Each of a floor robot's two driven wheels hangs on the end of a short axle that comes out of a gearcase. Positions are along the axle, outboard from the gearcase's inner face.
- Inner bush: sintered bronze, 6 mm bore, -2.5 to 2.5. Outer bush: 4 mm bore, 12.5 to 16.5, closed behind at 17.3.
- An acetal gear, 3.2 to 11.4, is slid on from the outer end and drives the axle.
- An acetal wheel hub, -13.5 to -3.5, is driven by it. From -6 to -3.5 its bore is a lead-in, wider than the axle, so it grips only from -13.5 to -6. One M2.5 x 8 screw through the hub's 2 mm floor must hold it and let it come off for service.
- The bores of gear and hub will be shaped to suit the axle; keep the pressure in them under 25 MPa.
- Torque: 0.5 N m peak. Wheel load: 15.5 N at -10.
- The axle must not pull out of the gear; only the 1.1 mm between gear and outer bush is free for that.
- Damp floors and hair. 120,000 a year.

Torque has to pass into two soft plastic bores, so the grip matters more than the steel's strength. Two flats, 4.2 mm apart on a 5.97 mm round, give faces 4.2 mm wide. At 0.5 N m they press on the hub with about 22 MPa. Between them the full round remains from -3.5 to 3.2; it runs in the inner bush, and its end is the shoulder for the gear.

The outer end steps down to 3.97 mm for the small bush, which lets the gear slide on. Right at the step, a 3.2 mm groove takes a standard 0.6 mm retaining clip. It sits between gear and bush with 0.3 mm to spare.

The inner end is tapped M2.5, 7 mm deep; the screw uses 6.

At the inner bush the wheel's load bends the 6 mm round with 15.5 N x 10 mm, or about 7 MPa. Stainless 303 resists damp and cuts freely. The axle is turned, then the flats are milled.

The model, in CadQuery:

```python
"""Axle."""

import math
import cadquery as cq

AXLE_D, AXLE_TIP_D, AXLE_FLATS = 5.97, 3.97, 4.2
AXLE_STEPS = -13.5, -3.5, 3.2, 11.6, 17  # inner end, wheel shoulder, gear shoulder, journal, outer end
AXLE_GROOVE_D = 3.2
AXLE_GROOVE_W = 0.65
AXLE_THREAD, AXLE_PITCH, AXLE_TAPPED, AXLE_DRILLED, AXLE_CENTRE = 2.5, 0.45, 7, 9, 1.3  # tapped end and centre hole


def turned(*profile):
    """A profile of (radius, height) revolved about the Z axis."""
    return cq.Workplane("XZ").polyline(profile).close().revolve(360, (0, 0), (0, 1))


inner, wheel, gear, journal, outer = AXLE_STEPS
r, tip, groove = AXLE_D / 2, AXLE_TIP_D / 2, AXLE_GROOVE_D / 2
axle = turned(
    (0, inner), (r - 0.3, inner), (r, inner + 0.3), (r, journal - 0.3), (r - 0.3, journal),
    (groove, journal), (groove, journal + AXLE_GROOVE_W), (tip, journal + AXLE_GROOVE_W),
    (tip, outer - 0.3), (tip - 0.3, outer), (0, outer),
)

flats = [(0, s * (AXLE_FLATS / 2 + 1)) for s in (1, -1)]
for low, high in ((inner, wheel), (gear, journal)):
    axle = axle.cut(
        cq.Workplane("XY", origin=(0, 0, low)).pushPoints(flats).rect(AXLE_D, 2).extrude(high - low)
    )

centre = AXLE_CENTRE * math.tan(math.radians(30))
axle = axle.cut(turned((0, outer), (centre, outer), (0, outer - AXLE_CENTRE)))

drill = (AXLE_THREAD - AXLE_PITCH) / 2
axle = axle.cut(turned(
    (0, inner), (AXLE_THREAD / 2, inner), (AXLE_THREAD / 2, inner + AXLE_TAPPED),
    (drill, inner + AXLE_TAPPED), (drill, inner + AXLE_DRILLED), (0, inner + AXLE_DRILLED + 0.6),
))

result = axle
```
